- Purpose: stop particles and plasma from flying straight up a gauge's inlet tube, while gas passes freely.
- Datum: the flange's seal face, on the inlet's axis.
- Seat: a 12 mm bore ending at a ledge 3.11 mm up; the opening beyond the ledge is 10 mm across.
- A centring ring can lie on the recess floor at 2.5 mm, so the part should end level with that floor.
- Tube: starts at 4.5 mm, bore 3.5 mm, 25 mm long. What must be shielded lies beyond its far end.
- The part should not throttle the gas more than the tube does.
- No load but its own weight; vacuum, with air, nitrogen, argon or oxygen.
- 5,000 a year.

Gas will go round a corner and a particle won't, so the holes only need to miss the tube's bore. A straight path through a 3.5 mm bore 25 mm long leans at most 0.14 mm per mm. Traced back 2 mm to the lower face of this part, it lies within 2.03 mm of the axis. Six 1.5 mm holes on a 7 mm circle begin at 2.75 mm, so none is in sight.

Together they open 10.6 mm² against the tube's 9.6 mm². They end at 4.25 mm, inside the 10 mm opening.

The part is a flat disc of 316L sheet, 0.61 mm thick to fill the seat, and laser-cut. The webs between the holes are 2 mm, well over the thickness. At 11.88 mm across it drops into its seat with 0.06 mm a side. The seat is open toward the seal face, so the disc would fall out of a gauge that stands on its flange: laser tacks at the rim hold it to the flange, which is 316L too.

CAD program (build123d, mm):

```python
"""Baffle. Its holes lie outside the tube's bore, so the diaphragm has no line of sight to the process.
The origin is on the lower face, 2.5 mm above the flange's seal face."""

from build123d import *

BAFFLE_D = 11.88
BAFFLE_T = 0.61
BAFFLE_HOLES, BAFFLE_HOLE_D, BAFFLE_CIRCLE = 6, 1.5, 7
UP = (Align.CENTER, Align.CENTER, Align.MIN)

with BuildPart() as baffle:
    Cylinder(BAFFLE_D / 2, BAFFLE_T, align=UP)
    with PolarLocations(BAFFLE_CIRCLE / 2, BAFFLE_HOLES):
        Hole(BAFFLE_HOLE_D / 2)

result = baffle.part
```
